Two of these rollers on each boat, 40,000 a year, keep a floating pool cleaner from scraping along the wall. Each turns freely under water, without grease, on an upright steel pin whose 6 mm shoulder is 10 mm long between the arm's post above and a head below, 10 mm across and 2.4 mm high; nothing may hang below that head. Measured from the pin's axis, the arm's outer wall is 8 to 9 mm outboard and its tip 23.5 mm ahead, and the roller must stand proud of both inside a notch of 28.2 mm radius whose roof is 1.1 mm above the post's face. The boat weighs 2.13 kg and arrives at 10 m a minute, in chlorinated or salt water.

The tip at 23.5 mm and the notch at 28.2 mm leave a narrow band for the radius. At 27 mm the roller leads the tip by 3.5 mm and clears the notch by 1.2 mm.

PP runs on wet steel without grease and is soft enough for tiles and liners. The bore is 6.2 mm at its tight end, and the hub is 9.6 mm long on a 10 mm shoulder, so grit can wash through and the roller cannot be pinched.

A solid disc 12 mm thick would sink and cool slowly in the mould. It is therefore a cup, open below, with a 2 mm top, a rim just under 3 mm and six ribs to the hub. The hub stops 2.4 mm short of the lower face, which hides the pin's head. The rim is widest at mid-height, where the tool parts, and its edges are rounded.

The model, in build123d:

```python
"""Guide roller. z runs up the pin's axis from the roller's lower face, 12.4 mm below the post's face.

ARM_BOTTOM and PIN_BOSS, the post's face, are heights above the boat's keel.
"""

from math import radians, sin, tan
from build123d import *

WALL = 2.0
BOSS_D = 6.4
ARM_BOTTOM = 57
ROLLER_R = 27
ROLLER_T = 12
PIN_D = 6
PIN_L = 10
PIN_HEAD = (10, 2.4)
PIN_BOSS = ARM_BOTTOM + ROLLER_T + 0.4


def slope(angle):
    return tan(radians(angle))


def outline(points, radii=None):
    """A closed flat wire through points, its corners rounded by radii."""
    points, edges, ends = [Vector(*p) for p in points], [], []
    for k, (p, r) in enumerate(zip(points, radii or [0] * len(points))):
        a, b = (points[k - 1] - p).normalized(), (points[(k + 1) % len(points)] - p).normalized()
        half = radians(a.get_angle(b)) / 2
        ends.append((p + a * (r / tan(half)), p + (a + b).normalized() * (r / sin(half) - r), p + b * (r / tan(half)), r))
    for (start, crown, end, r), following in zip(ends, ends[1:] + ends[:1]):
        if r:
            edges.append(Edge.make_three_point_arc(start, crown, end))
        edges.append(Edge.make_line(end, following[0]))
    return Wire(edges)


def plan(x0, x1, y0, y1, z, r=0):
    return outline([(x0, y0, z), (x1, y0, z), (x1, y1, z), (x0, y1, z)], r if isinstance(r, tuple) else [r] * 4)


def drafted(x0, x1, y0, y1, z0, z1, draft=1.0, r=0):
    """A block of that plan at z0, which narrows toward z1 by the draft."""
    d = abs(z1 - z0) * slope(draft)
    radii = r if isinstance(r, tuple) else (r,) * 4
    return Solid.make_loft([plan(x0, x1, y0, y1, z0, radii), plan(x0 + d, x1 - d, y0 + d, y1 - d, z1, tuple(v - d if v else 0 for v in radii))], ruled=True)


def peg(start, end, d, draft=0.0):
    """A round pin or boss, d across at start, which narrows toward end by the draft."""
    way = Vector(*end) - Vector(*start)
    if not draft:
        return Solid.make_cylinder(d / 2, way.length, Plane(start, z_dir=way))
    return Solid.make_cone(d / 2, d / 2 - way.length * slope(draft), way.length, Plane(start, z_dir=way))


def boss(x, y, face, root, d=BOSS_D):
    return peg((x, y, face), (x, y, root), d, -0.7)


def turned(profile):
    """A solid of revolution about z from (radius, z) corners."""
    return Solid.revolve(Face(outline([(r, 0, z) for r, z in profile])), 360, Axis.Z)


with BuildPart() as roller:
    add(turned([(0, 0), (ROLLER_R - 0.2, 0), (ROLLER_R, ROLLER_T / 2), (ROLLER_R - 0.2, ROLLER_T), (0, ROLLER_T)]))
    fillet(roller.edges().group_by(Axis.Z)[-1], 2.5)
    fillet(roller.edges().group_by(Axis.Z)[0], 2)
    add(peg((0, 0, 0), (0, 0, ROLLER_T - WALL), 2 * ROLLER_R - 5.8, 1), mode=Mode.SUBTRACT)  # hollow below
    add(boss(0, 0, PIN_BOSS - PIN_L - ARM_BOTTOM, ROLLER_T - 1, PIN_HEAD[0]))
    add([drafted(4, ROLLER_R - 2, -0.65, 0.65, ROLLER_T - 1.5, 3).rotate(Axis.Z, a) for a in range(0, 360, 60)])
    add(peg((0, 0, ROLLER_T), (0, 0, 0), PIN_D + 0.2, -0.55), mode=Mode.SUBTRACT)

result = roller.part
```
